The body is frame, counterweight, coil housing and magnetic yoke of a vibratory feeder, 600 a year, indoors in food dust.

Datum: bench, centre plane; x rearward, z up. Axes u and v are x and z tilted 20°, u downward.

- Four feet, 25 mm across, 1/4-20 studs 10 mm long: x −1 and 132, y ±36.5, z 28.
- Spring clamp, 63.5 × 16 mm: three M8 bolts at 20 mm pitch, u −26.5, v 42.5; ±490 N at 60 Hz.
- Rubber lever bush, 19.8 mm across, along y at u 17, v 76; arms 28 mm apart; about ±830 N along v.
- Magnet axis, v 126: 24 mm armature, 290 mm² pole, ±2.25 mm travel; 37 mm diaphragm at u 54.5; coil unit between u 66 and 126, 75 mm across and widening behind u 106.5 to 84 mm, with 85.85 mm register and four M6 bolts on 84 × 72 mm.

Body, coil unit and feet should reach 7.9 kg.

One piece has to be heavy, carry magnetic flux and hold springs, levers and coil in line. Cast iron does all three, and sand casting suits 600 a year. A core forms the coil's cavity, 60 mm deep, and the housing's rear face, which overhangs by 20° and can't be drawn from the sand; seats, bores and threads are machined, and the rest is painted.

The armature passes a 27 mm throat with 1.5 mm of air all round. Behind the diaphragm's seat the throat is 4 mm long, so the flux has π × 27 × 4 = 340 mm² to enter by, more than the pole's 290 mm².

The deck is 15.5 mm thick, but the drilled holes for the feet go 16.7 mm deep. Bosses over the front feet keep them closed; at the rear the housing covers them.

The lug round the lever bush has 4 mm of iron on each side of its 19 mm bore. Over 25 mm of width, 830 N gives about 4 MPa.

An 8 mm keel between the feet adds roughly 0.65 kg low down and stays 20 mm off the bench.

The part in build123d (millimetres):

```python
"""Body."""

from math import cos, radians, sin, tan
from build123d import *

LEAN = 20
U = Vector(cos(radians(LEAN)), 0, -sin(radians(LEAN)))
V = Vector(sin(radians(LEAN)), 0, cos(radians(LEAN)))
Y = Vector(0, 1, 0)
AXIS_V = 126  # coil and armature
FOOT_H = 28
FOOT_XS, FOOT_Y = (-1, 132), 36.5
FOOT_THREAD, FOOT_PITCH = 6.35, 1.27  # 1/4-20 UNC stud and mounting hole
FOOT_TAP = 12
DRAFT, EDGE_R, ROOT_R = 1, 3, 3
BOSS_DRAFT, BOSS_ROOT_R = 8, 2
BODY_STOCK = 2.5
BODY_W, BODY_FRONT_X, BODY_CORNER_R = 104, -13.5, 12
PARTING_Z = FOOT_H
DECK_Z, HOUSING_Z, HOUSING_RS, DECK_R = 43.5, 145, (19, 24), 10
HOUSING_U, REAR_U = 54.5, 126
KEEL_XS, KEEL_Z, KEEL_W, KEEL_R, KEEL_DRAFT = (16, 115), 20, 103, 7, 3
NOSE_X, NOSE_W, NOSE_TRIM = -17.5, 40, 2
RIDGE_W, RIDGE_Z, RIDGE_X, RIDGE_R = 69, 58, 7, 8
FOOT_BOSS_D, FOOT_BOSS_H = 13, 10
RAMP_XS, RAMP_Z = (13, 46), 51
LUG_W, LUG_R, LUG_EDGE_R, LUG_DRAFT, SKIRT_R = 25, 13.5, 2.5, 3, 7
RIB_W, RIB_Z = 8, 76
CAVITY_D, CAVITY_U, FLOOR_D, THROAT_D = 82, 66, 77, 27
REGISTER_D = 86
REGISTER_SEAT_H = 18  # past the register, to clear the coil unit where it widens to 84 mm
SEAT_TAP, REAR_TAP = 19, 12  # thread depths
DIAPHRAGM_SEAT_D = 37
DIAPHRAGM_SEAT_H = 7.5
SEAT_U = -26.5
CLAMP_VS = (42.5, 104.5)
CLAMP_H = 16
SPRING_BOLT_YS = (-20, 0, 20)
LEDGE_V = CLAMP_VS[0] - CLAMP_H / 2 - 1
PIVOT_U, PIVOT_VS = 17, (76, 146)
RUBBER_D = 19
LEAD_IN = 1
SLEEVE_L = 28
STUD_D = 10
STUD_PITCH = 1.5
PLATE_BOLTS = (84, 72)
M4, M5, M6, M8 = 4, 5, 6, 8
PITCH = {M4: 0.7, M5: 0.8, M6: 1, FOOT_THREAD: FOOT_PITCH, M8: 1.25, STUD_D: STUD_PITCH}
TAP_DRILL = {M4: 3.3, M5: 4.2, M6: 5, FOOT_THREAD: 5.1, M8: 6.8, STUD_D: 8.5}
TAP_MOUTH, TAP_ROOM, DRILL_POINT = 0.3, 3, 140  # chamfer, pitches drilled past a blind thread, degrees
ON_BASE = (Align.CENTER, Align.CENTER, Align.MIN)
HANGING = (Align.CENTER, Align.CENTER, Align.MAX)


def at(u, v, y=0):
    """A point given along the stroke, up the springs and across the machine."""
    return U * u + V * v + Y * y


def side(u, v):
    """The same point in a side view."""
    return at(u, v).X, at(u, v).Z


def level(u, z):
    """Where the leaning face u passes the height z, in a side view."""
    return (u - z * U.Z) / U.X, z


def rearward(u, v=AXIS_V, y=0):
    return Plane(at(u, v, y), x_dir=Y, z_dir=U)


def forward(u, v=AXIS_V, y=0):
    return Plane(at(u, v, y), x_dir=-Y, z_dir=-U)


def across(v, y, way=1):
    """A plane on a lever pivot, facing along it."""
    return Plane(at(PIVOT_U, v, y), x_dir=V, z_dir=Y * way)


def near(shapes, *points):
    """The vertices or edges whose middles lie nearest to the points."""
    return [min(shapes, key=lambda s: (s.center() - Vector(p)).length) for p in points]


def rounded(*corners):
    """An outline through corners (x, y) or (x, y, radius)."""
    with BuildSketch(mode=Mode.PRIVATE) as outline:
        with BuildLine():
            Polyline([c[:2] for c in corners], close=True)
        make_face()
        for corner in corners:
            if len(corner) == 3:
                fillet(near(outline.vertices(), corner[:2]), corner[2])
    return outline.sketch


def other_hand(corners):
    return [(x, -y, *radius) for x, y, *radius in corners[::-1]]


def turned(*corners):
    """A half section (radius, z) to revolve."""
    return Plane.XZ * rounded(*corners)


def blend(casting, feature, radius):
    """Joins a feature to the casting, with a fillet all round its root."""
    before = casting.part
    add(feature.part)
    fillet([e for e in new_edges(before, feature.part, combined=casting.part) if e.center().Z > PARTING_Z + 1], radius)


def cast_boss(d, height, taper, root_r, edge_r):
    """A drafted boss on z = 0, with its root fillet."""
    foot, toe = d / 2, d / 2 + root_r
    with BuildPart(mode=Mode.PRIVATE) as boss:
        revolve(turned((0, -1), (toe, -1), (toe, 0), (foot, 0, root_r), (foot - height * tan(radians(taper)), height, edge_r), (0, height)), Axis.Z)
    return boss.part


def tapped_hole(d, depth):
    """The room of a tapped hole, along z from its countersunk mouth to the drill's point."""
    core, drilled = TAP_DRILL[d] / 2, depth + TAP_ROOM * PITCH[d]
    point = drilled + core / tan(radians(DRILL_POINT / 2))
    with BuildPart(mode=Mode.PRIVATE) as hole:
        revolve(turned((0, 0), (d / 2 + TAP_MOUTH, 0), (d / 2, TAP_MOUTH), (d / 2, depth), (core, depth), (core, drilled), (0, point)), Axis.Z)
    return hole.part


def torsion_bore(v):
    """The room of a rubber spring, with a lead-in on the side that it is pressed in from."""
    bore, mouth = RUBBER_D / 2, LEAD_IN - LUG_W / 2
    with BuildPart(mode=Mode.PRIVATE) as hole:
        revolve(turned((0, mouth - 2 * LEAD_IN), (bore + 2 * LEAD_IN, mouth - 2 * LEAD_IN), (bore, mouth), (bore, SLEEVE_L / 2), (0, SLEEVE_L / 2)), Axis.Z)
    return across(v, 0) * hole.part


def keel():
    """Reaction mass between the feet, with a tongue to the front where the iron is poured in."""
    half, tongue, depth = KEEL_W / 2, NOSE_W / 2, PARTING_Z - KEEL_Z
    corners = [(NOSE_X, -tongue, KEEL_R), (KEEL_XS[0], -tongue, 2 * KEEL_R), (KEEL_XS[0], -half, KEEL_R), (KEEL_XS[1], -half, KEEL_R)]
    parting = Plane((0, 0, PARTING_Z), x_dir=(1, 0, 0), z_dir=(0, 0, -1))
    with BuildPart(mode=Mode.PRIVATE) as mass:
        extrude(parting * rounded(*corners, *other_hand(corners)), depth, dir=parting.z_dir, taper=KEEL_DRAFT)
        fillet(mass.edges().group_by(Axis.Z)[0], EDGE_R)
        # Its root fillet runs out at the deck's edge
        with Locations(parting):
            Box(3 * BODY_W, 2 * BODY_W, depth, align=HANGING)
        fillet(mass.faces().filter_by(Plane.XY).sort_by(Axis.Z)[1].inner_wires()[0].edges(), ROOT_R)
        edge = [(NOSE_X, -BODY_W / 2), (FOOT_XS[1], -BODY_W / 2)]
        extrude(parting * rounded(*edge, *other_hand(edge)), 2 * depth, dir=parting.z_dir, taper=2 * DRAFT, mode=Mode.INTERSECT)
    return mass.part


def body_casting():
    """The body's outside as it is cast, drawn to both sides from the parting under the deck, but for the overhanging rear face, which the core forms."""
    pivot_x, pivot_z = side(PIVOT_U, PIVOT_VS[0])
    rear, sunk = REAR_U + BODY_STOCK, PARTING_Z + 1
    with BuildPart() as body:
        # Deck and leaning coil housing
        profile = rounded(
            (NOSE_X, PARTING_Z), level(rear, PARTING_Z), (*level(rear, HOUSING_Z), HOUSING_RS[1]), (*level(HOUSING_U, HOUSING_Z), HOUSING_RS[0]),
            (*level(HOUSING_U, DECK_Z), DECK_R), (NOSE_X, DECK_Z))
        extrude(Plane.XZ * profile, BODY_W, both=True)
        far_x = level(rear, HOUSING_Z)[0]
        plan = rounded((BODY_FRONT_X, -BODY_W / 2, BODY_CORNER_R), (far_x, -BODY_W / 2), (far_x, BODY_W / 2), (BODY_FRONT_X, BODY_W / 2, BODY_CORNER_R))
        extrude(Plane.XY.offset(PARTING_Z) * plan, HOUSING_Z, taper=DRAFT, mode=Mode.INTERSECT)
        upper_edges = body.edges().filter_by_position(Axis.Z, DECK_Z - 0.1, HOUSING_Z + 0.1)
        fillet([e for e in upper_edges if abs(e.center().Y) > 1 or e.center().X < 0], EDGE_R)
        # Spring ridge with its nose and ramp
        with BuildPart(mode=Mode.PRIVATE) as ridge:
            ramp_end = (2 * RAMP_XS[1] - RAMP_XS[0], 2 * DECK_Z - RAMP_Z)
            profile = rounded(
                (NOSE_X, PARTING_Z), (ramp_end[0], PARTING_Z), ramp_end, (RAMP_XS[0], RAMP_Z, RIDGE_R), (RIDGE_X, RIDGE_Z, RIDGE_R),
                (*level(SEAT_U - BODY_STOCK, RIDGE_Z), 5), (NOSE_X + (DECK_Z - PARTING_Z) * tan(radians(1.5 * DRAFT)), DECK_Z, RIDGE_R))
            extrude(Plane.XZ * profile, RIDGE_W, both=True)
            with BuildSketch(Plane.XY.offset(PARTING_Z)):
                Rectangle(2 * far_x, RIDGE_W)
            extrude(amount=RIDGE_Z, taper=2 * DRAFT, mode=Mode.INTERSECT)
            fillet([e for e in ridge.edges() if abs(e.center().Y) > 1 and e.center().Z > sunk and e.center().X < ramp_end[0] - 1], RIDGE_R / 2)
        blend(body, ridge, ROOT_R)
        # Pedestal of the lower torsion spring, and its rib to the housing
        with BuildPart(mode=Mode.PRIVATE) as pedestal:
            with BuildSketch(Plane.XZ):
                with BuildLine():
                    crown = CenterArc((pivot_x, pivot_z), LUG_R, LUG_DRAFT, 180 - 2 * LUG_DRAFT)
                    flanks = [PolarLine(crown @ end, (crown @ end).Y - sunk, way * LUG_DRAFT - 90, length_mode=LengthMode.VERTICAL) for end, way in ((0, 1), (1, -1))]
                    Line(flanks[0] @ 1, flanks[1] @ 1)
                make_face()
            extrude(amount=LUG_W, both=True)
            with BuildSketch(Plane.XY.offset(sunk)):
                Rectangle(2 * far_x, LUG_W + 2 * (pivot_z - sunk) * tan(radians(DRAFT)))
            extrude(amount=pivot_z, taper=DRAFT, mode=Mode.INTERSECT)
            fillet([e for e in pedestal.edges() if abs(e.center().Y) > 1 and e.center().Z > DECK_Z], LUG_EDGE_R)
        blend(body, pedestal, SKIRT_R)
        with BuildPart(mode=Mode.PRIVATE) as rib:
            with BuildSketch(Plane.YZ.offset(pivot_x)):
                add(rounded((-RIB_W / 2 - 1, sunk), (RIB_W / 2 + 1, sunk), (RIB_W / 2, RIB_Z, EDGE_R), (-RIB_W / 2, RIB_Z, EDGE_R)))
            extrude(amount=level(CAVITY_U, RIB_Z)[0] - pivot_x)
        blend(body, rib, ROOT_R)
        # Bosses over the front feet
        with Locations(*[(FOOT_XS[0], y, DECK_Z) for y in (-FOOT_Y, FOOT_Y)]):
            add(cast_boss(FOOT_BOSS_D, FOOT_BOSS_H, BOSS_DRAFT, BOSS_ROOT_R, RIDGE_R / 2))
        add(keel())
    return body.part


def coil_cavity():
    """The cored room of the coil"""
    with BuildPart(mode=Mode.PRIVATE) as cavity:
        with BuildSketch(forward(REAR_U + 2 * BODY_STOCK)):
            Circle(CAVITY_D / 2)
        extrude(amount=REAR_U + BODY_STOCK - CAVITY_U, taper=DRAFT)
        fillet(cavity.edges().sort_by(Axis((0, 0, 0), U))[0], ROOT_R)
    return cavity.part


with BuildPart() as body:
    add(body_casting())
    add(coil_cavity(), mode=Mode.SUBTRACT)
    # Nose, where the gate was, and the feet's threads
    split(bisect_by=Plane.YZ.offset(NOSE_X + NOSE_TRIM))
    with Locations(*[(x, y, FOOT_H) for x in FOOT_XS for y in (-FOOT_Y, FOOT_Y)]):
        add(tapped_hole(FOOT_THREAD, FOOT_TAP), mode=Mode.SUBTRACT)
    # Gasket face, the backplate's seat, and the floor and throat of the cavity
    split(bisect_by=rearward(REAR_U), keep=Keep.BOTTOM)
    with Locations(forward(REAR_U)):
        Cylinder(REGISTER_D / 2, REGISTER_SEAT_H, align=ON_BASE, mode=Mode.SUBTRACT)
        Cylinder(FLOOR_D / 2, REAR_U - CAVITY_U, align=ON_BASE, mode=Mode.SUBTRACT)
        Cylinder(THROAT_D / 2, REAR_U - HOUSING_U, align=ON_BASE, mode=Mode.SUBTRACT)
        with GridLocations(*PLATE_BOLTS, 2, 2):
            add(tapped_hole(M6, REAR_TAP), mode=Mode.SUBTRACT)
    # Seats of the springs and of the diaphragm
    with Locations(forward(SEAT_U, LEDGE_V)):
        Box(BODY_W, 3 * CLAMP_H, 2 * CLAMP_H, align=(Align.CENTER, Align.MIN, Align.MIN), mode=Mode.SUBTRACT)
    with Locations(*[rearward(SEAT_U, CLAMP_VS[0], y) for y in SPRING_BOLT_YS]):
        add(tapped_hole(M8, SEAT_TAP), mode=Mode.SUBTRACT)
    with Locations(rearward(HOUSING_U)):
        Cylinder(DIAPHRAGM_SEAT_D / 2, DIAPHRAGM_SEAT_H, align=ON_BASE, mode=Mode.SUBTRACT)
        Cone((DIAPHRAGM_SEAT_D + LEAD_IN) / 2, DIAPHRAGM_SEAT_D / 2, LEAD_IN / 2, align=ON_BASE, mode=Mode.SUBTRACT)
    add(torsion_bore(PIVOT_VS[0]), mode=Mode.SUBTRACT)

result = body.part
```
